Your part covers the robot's parcel body and carries its sensors. Datum: y = 0 at the rear axle, x = 0 in the middle, heights above ground.

The body's outer faces lie at x = ±191.5, y = -148 and y = 868. The front face is 290 mm wide, with a 45° facet at each side. The side rails hold M5 nuts at x = ±180, y = -60, 240, 380 and 740. Seal and spacers set your underside at 998 mm. The doors' tops reach 984.5 mm and must swing free.

On top stand:

- two antenna feet at (-95, -5) and (-95, 610), each with four M5 threads on a 50 mm circle; their leads enter through M12 glands at (-29, 45) and (-29, 660)
- a lidar base at (0, 818), with M5 threads on 116 x 68 mm and leads at (±32, 826); the lidar's own screw, in the base's middle, must be reachable from below

Together they weigh about 4 kg. Rain must run off outside the body. 40 a year.

Rain decides the shape: one sheet with its edges turned down outside the skins. I use 2 mm 5052 aluminium, laser cut, folded, welded at the corners and powder coated. It carries the 4 kg of sensors without a frame of its own.

Six lips follow the four sides and both facets. They are 13 mm deep and end at 987 mm, 2.5 mm above the doors. They clear the skins by 0.5 mm, which makes the roof 388 mm wide and 1,021 mm long. In the flat blank each lip starts 0.5 mm in from the corner, so neighbouring bends don't collide.

Folding alone would leave all six corners open: between the lips' outer faces the gap would be 4 mm at the facets and 6 mm at the rear. The flat sheet ends there 1.5 mm inside the skins' outer faces, so rain would drip into the body. A 2 mm filler piece therefore closes each corner, rounded to the bends' outside radius of 4 mm. It is welded in watertight, and ground flush inside and out before coating. The body's rear corners are themselves bent to 3.5 mm outside, so every filler stays at least 0.5 mm clear of the skins.

The eight roof screws have 6 mm holes for M5, which forgive the welded body's errors. Feet and lidar base are held from below through 5.5 mm holes, so none of their screw heads shows on top. A 12 mm hole under the lidar's own screw lets it be changed while its base stays sealed to the roof.

The model, in build123d:

```python
"""Roof. Origin on its upper face; its lips overlap the skins."""

import math
from build123d import *

Z = Vector(0, 0, 1)
SIDES = (-1, 1)  # left, right
SKIN = 1.5
PLATE = 2
BEND_R = 2
CLEAR = {3: 3.4, 4: 4.5, 5: 5.5, 6: 6.6, 8: 9}  # ISO 273 clearance holes
GLAND_HOLE = 12.3
CAGE = 20
CAGE_X = 190
POST_X = CAGE_X - CAGE / 2
REAR_FLOOR_RIVETS_Y = (-60, 90, 240)
FRONT_FLOOR_RIVETS_Y = (380, 560, 740)
SIDE_X = CAGE_X + SKIN
ROOF_LIP = 13
ROOF_HOLE = 6
REAR_FACE = -148
NOSE_Y = 868
NOSE_HALF = 145
ANTENNA_X = -95
ANTENNAS_Y = (-5, 610)
FOOT_PCD = 50
ANTENNA_ENTRY = (66, 50)
LIDAR_Y = 818
LIDAR_SCREWS = (116, 68)
ROOF_PLUG = (32, 8)


def place(point, z=Z, x=None):
    """A place with its z axis along z."""
    return Plane(origin=point, z_dir=z, x_dir=x).location


def polar(radius, degrees):
    return radius * math.cos(math.radians(degrees)), radius * math.sin(math.radians(degrees))


def corners(width, height):
    return [(i * width / 2, j * height / 2) for i in SIDES for j in SIDES]


def drill(points, normal, d, depth=None):
    """Holes in the part being built: right through, or depth deep."""
    with Locations(*[place(p, normal) for p in points]):
        Hole(d / 2, depth)


def outline(points, plane=Plane.XY):
    """A face with these corners."""
    return plane * Face(Wire.make_polygon([Vector(*p) for p in points]))


def folded(points, t, r=BEND_R, plane=Plane.XY):
    """The section of a sheet whose middle line runs through the points, bent to the inside radius r."""
    points = [Vector(*p) for p in points]
    ways = [(b - a).normalized() for a, b in zip(points, points[1:])]
    edges = []
    for side in (t / 2, -t / 2):
        last = points[0] + Z.cross(ways[0]) * side
        for corner, a, b in zip(points[1:], ways, ways[1:]):
            back = (r + t / 2) * math.tan(math.radians(a.get_angle(b)) / 2)
            begin, end = corner - a * back + Z.cross(a) * side, corner + b * back + Z.cross(b) * side
            edges += [Edge.make_line(last, begin), Edge.make_tangent_arc(begin, a, end)]
            last = end
        edges.append(Edge.make_line(last, points[-1] + Z.cross(ways[-1]) * side))
    edges += [Edge.make_line(p + Z.cross(w) * t / 2, p - Z.cross(w) * t / 2) for p, w in ((points[0], ways[0]), (points[-1], ways[-1]))]
    return plane * Face(Wire.combine(edges)[0])


def flange(start, end, out, up, height, t, r=BEND_R):
    """Bends a flange on the part being built. The edge start to end lies on the face that it folds toward; height is measured outside."""
    start, end = Vector(*start), Vector(*end)
    plane = Plane(origin=start, x_dir=out, z_dir=out.cross(up))
    section = folded([(-t, -t / 2), (r + t / 2, -t / 2), (r + t / 2, height - t)], t, r, plane)
    extrude(section, (end - start).length, dir=(end - start).normalized())


def fill_corner(at, out, turn, height, t, r=BEND_R):
    """Welds a filler between two flanges that are bent down. It carries their bend round the corner, from out through turn degrees."""
    a, b, c, d, e, f = (Vector(*p) for p in ((0, t), (r + t, -r), (r + t, t - height), (r, t - height), (r, -r), (0, 0)))
    edges = [Edge.make_tangent_arc(a, Vector(1, 0), b), Edge.make_line(b, c), Edge.make_line(c, d), Edge.make_line(d, e), Edge.make_tangent_arc(e, Vector(0, 1), f), Edge.make_line(f, a)]
    section = Plane(origin=at, x_dir=out, z_dir=out.cross(Z)) * Face(Wire.combine(edges)[0])
    revolve(section, Axis(at, Z), turn)


ROOF_SCREWS = [(s * POST_X, y) for s in SIDES for y in (*REAR_FLOOR_RIVETS_Y[::2], *FRONT_FLOOR_RIVETS_Y[::2])]
FOOT_SCREWS = [polar(FOOT_PCD / 2, 45 + 90 * k) for k in range(4)]

inset = BEND_R - 0.5  # of the bends' start from the skins' outer faces
side, rear, front = SIDE_X - inset, REAR_FACE + inset, NOSE_Y - inset
tip = NOSE_HALF - inset * math.tan(math.pi / 8)
half = [(side, rear), (side, front - (side - tip)), (tip, front)]
points = [Vector(x, y, -PLATE) for x, y in (*half, *[(-x, y) for x, y in reversed(half)])]
with BuildPart() as roof:
    extrude(outline(points), PLATE, dir=Z)
    for a, b, c in zip(points, points[1:] + points[:1], points[2:] + points[:2]):
        way = (b - a).normalized()
        flange(a, b, way.cross(Z), -Z, ROOF_LIP, PLATE)  # drawn as welded; in the blank each lip starts 0.5 in from its corners
        fill_corner(b, way.cross(Z), way.get_angle(c - b), ROOF_LIP, PLATE)
    drill([(*p, 0) for p in ROOF_SCREWS], Z, ROOF_HOLE, 2 * PLATE)
    drill([(ANTENNA_X + dx, y + dy, 0) for y in ANTENNAS_Y for dx, dy in FOOT_SCREWS], Z, CLEAR[5])
    drill([(ANTENNA_X + ANTENNA_ENTRY[0], y + ANTENNA_ENTRY[1], 0) for y in ANTENNAS_Y], Z, GLAND_HOLE)
    drill([(x, LIDAR_Y + y, 0) for x, y in corners(*LIDAR_SCREWS)], Z, CLEAR[5])
    drill([(s * ROOF_PLUG[0], LIDAR_Y + ROOF_PLUG[1], 0) for s in SIDES], Z, 12)
    drill([(0, LIDAR_Y, 0)], Z, 12)  # lets the lidar be changed while its base stays sealed on

result = roof.part
```
